- Raises and lowers a mower's cutting unit, and must hold its height with the power off.
- Datum: the upright gearmotor's mounting face, z = 0, on the screw's axis.
- Motor shaft: 6 mm across, ending at z 14, with a flat 2.5 mm from the axis between z 4 and 14. It gives 0.35 N m at 100 rpm and should not carry the weight.
- A fixed plastic face at z 4.2, with a 6.8 mm hole, can take thrust. Two screw heads on it begin 8.2 mm from the axis.
- The brass nut is M8 x 1.25. Over its travel it occupies z 18 to 71.
- Force is up to 190 N on the way, and 230 N against the upper stop, where the drive finds its zero; the weight is about 22 N.
- A cover begins at z 86.
- Sealed, slightly damp space. 40,000 a year.

Screw and motor coupling are one turned piece, which saves a joint and keeps thread and socket in line. Stainless 303 cuts freely and doesn't rust in damp air.

The foot is 14 mm across, so it clears the motor's screw heads. Its underside stands on the fixed face at z 4.2. The ring of contact is about 96 mm², so 190 N gives 2 MPa, and 230 N at the upper stop 2.4 MPa, which the plastic can bear while the screw turns. The 6 mm socket ends at z 14.5, just above the shaft's end, so the weight bypasses the motor. An M4 set screw at z 10 bears on the shaft's flat.

The foot ends at z 17, 1 mm under the nut's lowest position. After a short relief the M8 thread runs up to z 77, past the nut's highest position.

With a pitch of 1.25 mm the lead angle is 3.2°. Friction above about 0.06 holds the load, so no brake is needed.

The model, in build123d:

```python
"""Lead screw. The motor's mounting face, the brief's z = 0, lies at z = 163 here."""

import math
from build123d import *

LIFT_FACE_Z = 163
LIFT_TOP = 240


def slope(degrees):
    return math.tan(math.radians(degrees))


def outline(corners, grow=0, at=Plane.XY):
    """A face from (u, v) or (u, v, radius) corners, offset outward by grow."""
    points = [Vector(c[0], c[1]) for c in corners]
    hand = math.copysign(1, sum(a.cross(b).Z for a, b in zip(points, points[1:] + points[:1])))
    runs = []
    for k, corner in enumerate(corners):
        before, after = (points[k] - points[k - 1]).normalized(), (points[(k + 1) % len(points)] - points[k]).normalized()
        n1, n2 = (Vector(t.Y, -t.X) * hand for t in (before, after))
        tip = points[k] + (n1 + n2) * (grow / (1 + n1.dot(n2)))
        turn = math.atan2(before.cross(after).Z, before.dot(after))
        radius = corner[2] if len(corner) > 2 else 0
        if radius:
            radius = max(radius + math.copysign(1, turn * hand) * grow, 0.3)
            reach, inward = radius * math.tan(abs(turn) / 2), (after - before).normalized()
            runs.append((tip - before * reach, tip + inward * radius * (1 / math.cos(turn / 2) - 1), tip + after * reach))
        else:
            runs.append((tip,))
    edges = []
    for run, following in zip(runs, runs[1:] + runs[:1]):
        run, start = [at.from_local_coords(p) for p in run], at.from_local_coords(following[0])
        edges += [Edge.make_three_point_arc(*run)] * (len(run) == 3) if len(run) == 3 else []
        edges.append(Edge.make_line(run[-1], start))
    return Face(Wire(edges))


def post(x, y, z0, z1, d, draft=0):
    """A round column that is d across at z0, and swells toward z1 by the draft."""
    far, base = d + 2 * abs(z1 - z0) * slope(draft), Plane((x, y, z0), (1, 0, 0), (0, 0, math.copysign(1, z1 - z0)))
    return Solid.make_cone(d / 2, far / 2, abs(z1 - z0), base) if draft else Solid.make_cylinder(d / 2, abs(z1 - z0), base)


def section(points):
    """A half section (r, z) or (r, z, radius) to revolve about z."""
    return outline(points, at=Plane.XZ)


NOSE = Plane((0, 0, 0), (0, 1, 0), (1, 0, 0))
THRUST_Z = LIFT_FACE_Z + 4.2  # the lead screw stands on the fixed plastic face, so the motor's shaft carries no weight
COUPLING_Z, SET_SCREW_Z = (THRUST_Z, LIFT_FACE_Z + 17), LIFT_FACE_Z + 10

low, high = COUPLING_Z
with BuildPart() as screw:
    revolve(section([(3.4, low), (6.5, low), (7, low + 0.5), (7, high), (3.1, high), (3.1, high + 2.5), (4, high + 2.5), (4, LIFT_TOP - 0.9), (3.1, LIFT_TOP), (0, LIFT_TOP),
                     (0, high - 2.5), (3, high - 2.5), (3, low + 0.4)]), Axis.Z)
    add(NOSE * post(0, SET_SCREW_Z, 0, 8, 4), mode=Mode.SUBTRACT)

result = screw.part
```
